The wrist of our small palletizing robot ends in a level jaw. What's missing is the piece between that jaw and the user's suction-cup holder.

Datum: wrist axis, x forward. The jaw is 8 mm wide and 5 mm thick, its top face is flat, and it runs from a back wall at x 21 to x 34. There are 8 mm of height above it. Two M3 screws come up through it at x 25 and 31, and reach 3 mm above its top.

The holder has an M8 × 0.75 thread and is clamped between its own hexagon and a nut, both 11 mm across flats. Its normal place is x 47, and users want to shift it forward by at least 15 mm. It carries a 0.5 kg part. The arm has to lift this piece as well, so keep it light. 600 a year.

A flat tongue with a long slot gives the adjustment without further pieces. The slot is 26 × 8.4 mm and lets the holder stand anywhere from x 46 to 64.

The plate is 3 mm 6061-T6, laser-cut and tapped. The two jaw screws get six turns each and end flush with the top. At the jaw the tongue is 8 mm wide, like the jaw itself, and starts 0.6 mm clear of the back wall, so the screws alone place it. Ahead of the jaw it widens to 14 mm, which leaves 2.8 mm on each side of the slot. With their flats along the slot, the hexagon and the nut bear on the inner 1.3 mm of that.

The weakest section is at the front screw, where 5 mm of width remains. With the holder fully forward, 5 N × 33 mm ÷ 7.5 mm³ is 22 MPa, so thicker plate would only add weight. There is also a 3 mm hole before the slot and one behind it.

The part in CadQuery (millimetres):

```python
"""Tool plate. x runs forward from the wrist axis; z = 0 is the underside, which lies on the jaw's top face, 14 mm below that axis."""

import cadquery as cq


def both_sides(half):
    """An outline from its half at +y."""
    return half + [(x, -y, r) for x, y, r in reversed(half)]


LINK_T = 3
M3 = 3
MOUTH_X = 21
TOOL_OUTLINE = both_sides([(MOUTH_X + 0.6, 4, 0.5), (33, 4, 1), (35, 7, 1), (76, 7, 1.5)])
TOOL_SCREWS = [(25, 0), (31, 0)]
TOOL_SLOT, TOOL_SLOT_SIZE = (55, 0), (26, 8.4)
TOOL_HOLES, TOOL_HOLE_D = [(37.5, 0), (72, 0)], 3


def rounded(corners, height):
    """A plate through (x, y, radius) corners."""
    body = cq.Workplane("XY").polyline([c[:2] for c in corners]).close().extrude(height)
    for x, y, r in corners:
        if r:
            corner = cq.selectors.NearestToPointSelector((x, y, height / 2))
            body = body.edges("|Z").edges(corner).fillet(r)
    return body


def window(spot, size, r):
    return (
        cq.Workplane("XY")
        .center(*spot)
        .rect(*size)
        .extrude(LINK_T)
        .edges("|Z")
        .fillet(r)
    )


plate = (
    rounded(TOOL_OUTLINE, LINK_T)
    .cut(window(TOOL_SLOT, TOOL_SLOT_SIZE, 3))
    .faces(">Z")
    .workplane(origin=(0, 0, LINK_T))
    .pushPoints(TOOL_SCREWS)
    .hole(M3)
    .faces(">Z")
    .workplane(origin=(0, 0, LINK_T))
    .pushPoints(TOOL_HOLES)
    .hole(TOOL_HOLE_D)
)

result = plate
```
